If the travel dogs are taken off, a hand-pushed grinder table of about 35 kg could run its guide carriages off the ends of their rail. A stop is needed at each end of one rail, so 600 a year. The rail, 15 wide and 15 high, hangs from the table's underside, which is the datum for heights. Its carriages are 34 wide and fill the space from 4.3 to 28 below. A grease nipple stands out 5.5 from the carriage's end that faces the stop, and its top is 20.5 below. M4 threads, 12 deep, can be put in the table beyond the rail's end. Sideways from the rail's middle there is a rack at 28 mm and another row of carriages at 33 mm. A fixed rib passes 25 mm below the table. The stop must also carry an M10 screw with a locknut that bears endwise on the rail. The table moves at about 0.1 m/s.

The bump is light, ½ × 35 × 0.1² = 0.2 J, so a plain block does. It is milled from C45 flat bar and blackened.

It is 40 wide, more than the carriage's 34, so the carriage meets it on both sides of the rail, and it still clears the rack by 8 mm. It hangs 20 down, which covers most of the carriage's end, and passes 0.5 mm over the grease nipple and 5 mm over the rib. Along the rail it is 15 thick.

The M10 thread runs through the middle, 10 below the table. There the screw lies wholly behind the rail's end, and the locknut's corners clear the table by 0.8 mm. At 11.5 below, the corners would have about 2 mm, but that is too low. The block stands 1 mm off the rail's end, and in that gap the screw, 10 thick, would reach up to 1.5 mm lower than the rail, so the carriage would strike the screw before it meets the block.

Two M4 screws, 13.5 to each side, go up from below. Their heads are sunk 5 mm, so they hang no lower than the block. Nor do the locknut's corners, which reach 19.2 below the table at most.

The model, in build123d:

```python
"""Rail stop. It hangs from z = 0 and keeps the carriages on their rail."""

from build123d import *

Y = Vector(0, 1, 0)
Z = Vector(0, 0, 1)
CUT = Mode.SUBTRACT
CLEARANCE = {2.5: 2.9, 3: 3.4, 4: 4.5, 5: 5.5, 6: 6.6, 8: 9, 10: 11, 12: 13}
COUNTERBORE = {4: 8, 5: 9.5, 6: 11, 8: 14}
RAIL_STOP, RAIL_STOP_SCREW_X, RAIL_JACK_DROP = (40, 15, 20), (-13.5, 13.5), 10  # the M10 screw lies wholly behind the rail


def mid(span):
    return (span[0] + span[1]) / 2


def length(span):
    return span[1] - span[0]


def about(size, centre=0):
    return centre - size / 2, centre + size / 2


def aim(at, way, across=None):
    """A place whose z points along way, and whose x along across."""
    return Plane(Vector(at), x_dir=across, z_dir=way).location


def block(x, y, z, mode=Mode.ADD):
    with Locations((mid(x), mid(y), mid(z))):
        Box(length(x), length(y), length(z), mode=mode)


def boss(d, places, way, height, mode=Mode.ADD):
    with Locations(*[aim(at, way) for at in places]):
        Cylinder(d / 2, height, align=(Align.CENTER, Align.CENTER, Align.MIN), mode=mode)


def drill(d, places, way, depth):
    boss(d, places, way, depth, CUT)


def counterbore(d, places, way, sink, through):
    drill(CLEARANCE[d], places, way, through)
    drill(COUNTERBORE[d], places, way, sink)


with BuildPart() as stop:
    block(about(RAIL_STOP[0]), about(RAIL_STOP[1]), (-RAIL_STOP[2], 0))
    chamfer(stop.edges().filter_by(Axis.Y).group_by(Axis.Z)[0], 1)
    drill(10, [(0, -RAIL_STOP[1] / 2, -RAIL_JACK_DROP)], Y, RAIL_STOP[1])
    counterbore(4, [(x, 0, -RAIL_STOP[2]) for x in RAIL_STOP_SCREW_X], Z, 5, RAIL_STOP[2])

result = stop.part
```
